In a pneumatic crimper a pair of parallel levers turns the rod's pull into a stronger pull on a drive pin; this is the far one. With the drive pin's axis as datum, its 6.97 mm journal sits at (0, 0), a hardened 9 mm roller at (15.8, 0) and a 6 mm roller at (27.3, −23). Both rollers must be fixed in the lever, since links turn on them. At worst this lever takes 1.7 kN at the small roller, 3.4 kN at the large one and 2.9 kN at the journal. An M2.5 screw at (0, 8.5) locks a disc that sets the drive pin's angle. The layer is about 3 mm thick. At rest the large roller lies 24.7° below horizontal, and a fixed upright edge then stands 11.2 mm ahead of the datum. The lever swings 42°, greased. Annual need: 1,000.

The lever is a flat plate loaded in its own plane, so it is cut by laser from 42CrMo4, then drilled, hardened to 45 HRC and ground. It is nickel plated with the holes plugged, so they keep their size.

At 3 mm thick, the journal bears with 2,900 / (6.97 × 3) = 139 MPa, which the hard steel carries without a bush. The two roller holes are 0.02 mm under size, for a press fit.

Bending is greatest at the large roller, where the small one pulls on an arm of about 25 mm. The plate is therefore 23 mm deep there, and the stress is about 175 MPa. It tapers to a 6 mm radius at the small roller.

The front is cut to a short nose that stays clear of the fixed edge. The M2.5 thread is in the lever itself, so the setting disc needs no bracket.

The part in CadQuery (millimetres):

```python
"""Far lever.

The origin is the axis of the drive pin's eccentric middle. The journal's axis,
the brief's datum, lies at (-0.3, 0). The knee is the large roller, the tail the small one.
"""

from math import acos, atan2, cos, hypot, pi, radians, sin
import cadquery as cq

PRESS_FIT = 0.02
LOCK_M = 2.5
SIDE_T = 3
LINK_PIN_D = 6
KNEE_PIN_D = 9
LEVER_KNEE, LEVER_TAIL = 15.5, (27, -23)  # from the origin, x toward the knee
LEVER_R, LEVER_CROOK_R = 11.5, 6
LEVER_NOSE = [(-2.7, LEVER_R, 5), (-9, -4.5, 1.5), (2, -9, 6)]
EYE_R = 6
THROW = 0.3
FAR_JOURNAL_D = 7
DISC_R = 8.5
LOCK_ANGLE = 90  # degrees about the journal, from the direction of the knee
JOURNAL = (-THROW, 0)
LOCK_SCREW = (
    JOURNAL[0] + DISC_R * cos(radians(LOCK_ANGLE)),
    JOURNAL[1] + DISC_R * sin(radians(LOCK_ANGLE)),
)


def rim(center, radius, angle):
    """The point of a circle at an angle in radians."""
    return center[0] + radius * cos(angle), center[1] + radius * sin(angle)


def drill(body, place, d):
    return body.cut(cq.Workplane("XY").center(*place).circle(d / 2).extrude(SIDE_T))


def lever(journal):
    knee, belly = (LEVER_KNEE, 0), LEVER_NOSE[-1][1]

    # the tangents between the knee and the tail eye
    dx, dy = LEVER_TAIL[0] - knee[0], LEVER_TAIL[1] - knee[1]
    way, spread = atan2(dy, dx), acos((LEVER_R - EYE_R) / hypot(dx, dy))
    inner_knee = rim(knee, LEVER_R, way - spread)
    inner_tail = rim(LEVER_TAIL, EYE_R, way - spread)
    slope = (inner_tail[0] - inner_knee[0]) / (inner_tail[1] - inner_knee[1])
    crook = (inner_knee[0] + (belly - inner_knee[1]) * slope, belly)

    body = (
        cq.Workplane("XY")
        .polyline([(x, y) for x, y, _ in LEVER_NOSE] + [crook, inner_tail])
        .threePointArc(rim(LEVER_TAIL, EYE_R, way), rim(LEVER_TAIL, EYE_R, way + spread))
        .lineTo(*rim(knee, LEVER_R, way + spread))
        .threePointArc(
            rim(knee, LEVER_R, (way + spread + pi / 2) / 2),
            (LEVER_KNEE, LEVER_R),
        )
        .close()
        .extrude(SIDE_T)
    )
    for x, y, radius in LEVER_NOSE + [(*crook, LEVER_CROOK_R)]:
        corner = cq.selectors.NearestToPointSelector((x, y, SIDE_T / 2))
        body = body.edges("|Z").edges(corner).fillet(radius)

    for d, place in ((journal, JOURNAL), (KNEE_PIN_D - PRESS_FIT, knee), (LINK_PIN_D - PRESS_FIT, LEVER_TAIL)):
        body = drill(body, place, d)
    return body


result = drill(lever(FAR_JOURNAL_D), LOCK_SCREW, LOCK_M)
```
